Four of these columns carry two goods bays, the electronics and the shell of a delivery robot. That is 4,000 a year.

Heights are from the column's foot. It stands on a 4 mm steel deck, with an M5 × 16 screw coming up through the deck on the column's axis. A 3 mm top plate lies at 712 mm, with the same screw from above. On its way up the column passes through 21.5 mm square openings in plastic covers. The flanges of the bay plates lie against its inner side, held by M5 screws that cross it from the outer side at 64, 78, 332, 364, 378 and 632 mm. On the two rear columns an electronics tray fastens to the rear side with M4 screws at 128, 408 and 688 mm, and should allow some adjustment in height.

Each column carries about 120 N, plus 25 N sideways in an emergency stop. Indoor use.

A 20 × 20 mm slotted aluminium extrusion fits the 21.5 mm openings with 0.75 mm on each side and brings two features for free. The 6 mm slot in its rear face takes M4 slot nuts, so the tray can be set in height without drilled holes. The bore in its core, 4.2 mm, is the right size to tap M5.

So the work is a saw cut at 712 mm, six 5.2 mm cross holes drilled in a jig, and an M5 thread 16 mm deep in each end. After the 4 mm deck the lower screw engages 12 mm, 2.4 diameters, which suits aluminium. The nearest cross hole, at 64 mm, is well beyond the thread.

The cross holes run right through from side to side, so each screw clamps the whole section against the plate's flange. The load of 120 N is small for this section; stiffness comes from the plates that tie the columns together.

CAD program (CadQuery, mm):

```python
"""Upright."""

import cadquery as cq

FAR = 400  # a cut that runs right out of the robot
THICK = 4
DECK_Z = 178
DECK_TOP = DECK_Z + THICK
UPRIGHT_TOP = 894
LOWER, UPPER = (20, 276), (0, 576)  # y, z
BAYS = (LOWER, UPPER)
DRIVE_SCREW_Z, HEAD_SCREW_Z = (-16, -30), (238,)
FRAME_SCREW_Z = [bay[1] + z for bay in BAYS for z in DRIVE_SCREW_Z + HEAD_SCREW_Z]

SLOT_CORNERS = [(10, -10), (10, -3.1), (8.2, -3.1), (8.2, -5.5), (7.2, -5.5), (4, -2.3), (4, 2.3), (7.2, 5.5), (8.2, 5.5), (8.2, 3.1), (10, 3.1)]  # 20 series, slot 6
UPRIGHT_OUTLINE = [(x * c - y * s, x * s + y * c) for c, s in ((1, 0), (0, 1), (-1, 0), (0, -1)) for x, y in SLOT_CORNERS]
UPRIGHT_BORE, UPRIGHT_THREAD = 4.2, 16

upright = (
    cq.Workplane("XY")
    .polyline(UPRIGHT_OUTLINE)
    .close()
    .extrude(UPRIGHT_TOP - DECK_TOP)
    .faces(">Z")
    .workplane(origin=(0, 0, 0))
    .cboreHole(UPRIGHT_BORE, 5, UPRIGHT_THREAD)
    .faces("<Z")
    .workplane(origin=(0, 0, 0))
    .hole(5, UPRIGHT_THREAD)
)
frame_screws = (
    cq.Workplane("YZ")
    .pushPoints([(0, z - DECK_TOP) for z in FRAME_SCREW_Z])
    .circle(5.2 / 2)
    .extrude(FAR, both=True)
)

result = upright.cut(frame_screws)
```
